Volleyballs roll down a spiral track made of formed plastic segments, end to end. Where two segments meet, their edges must stay level or the balls catch. This part joins them from below.

- Segments: ABS, 3 mm thick, with a 1 mm gap at the seam.
- Each segment end has a countersunk hole for an M3 x 6 screw, 9 mm from the middle of the gap. The screws go in from the balls' side and end flush there.
- Nobody can hold a nut underneath once the spiral is together.
- The face it lies against is nearly flat but curves gently along the track, at a radius of 190 to 280 mm in plan.
- A hand may press on one edge with 50 N.
- Sweaty hands and damp balls; no paint that chips at the screws.
- 17 in each machine, 5,100 a year.

With no nut possible, the joint piece must carry the threads itself, and that sets its thickness. The screw is 6 mm long and the plastic takes 3, so a 3 mm strap uses the rest exactly: six turns of M3 thread, with no tip sticking out below.

S235 holds such short threads better than plastic would, and zinc plating suits damp hands. The straps are laser-cut from sheet and tapped; at this size many come out of one small sheet.

The two threads stand 18 mm apart. A length of 30 leaves 6 mm beyond each hole centre, and a width of 10 leaves 3.5 mm beside each thread while keeping the strap narrow enough to lie flat on the twisting track. The corners are rounded to 4 mm.

A hand on one edge bends the strap most at the other segment's screw, 9.5 mm away, with 50 × 9.5 = 475 N mm. The thread leaves 7 mm of the width there: 475 / (7 × 3² / 6) = 45 MPa, well below the 235 MPa at which S235 yields. The strap itself sags by 50 × 9.5³ / (3 × 210,000 × 10 × 3³ / 12) = 0.003 mm, so the edges stay level.

The part in FreeCAD (millimetres):

```python
"""Seam strap."""

import FreeCAD as App
import Part
from FreeCAD import Vector

SIDES = (-1, 1)
SEAM_STRAP = (30, 10, 3)
SEAM_SCREW_X = 9


def holes(shape, points, d):
    """Through holes along z."""
    box = shape.BoundBox
    drills = [Part.makeCylinder(d / 2, box.ZLength + 2, Vector(x, y, box.ZMin - 1)) for x, y in points]
    return shape.cut(drills)


def block(x0, x1, y0, y1, z0, z1, r=0):
    box = Part.makeBox(x1 - x0, y1 - y0, z1 - z0, Vector(x0, y0, z0))
    if not r:
        return box
    upright = [e for e in box.Edges if abs(e.CenterOfMass.z - (z0 + z1) / 2) < 1e-6]
    return box.makeFillet(r, upright)


strap = block(-SEAM_STRAP[0] / 2, SEAM_STRAP[0] / 2, -SEAM_STRAP[1] / 2, SEAM_STRAP[1] / 2, 0, SEAM_STRAP[2], 4)
strap = holes(strap, [(s * SEAM_SCREW_X, 0) for s in SIDES], 3)  # M3

result = strap
Part.show(result)
```
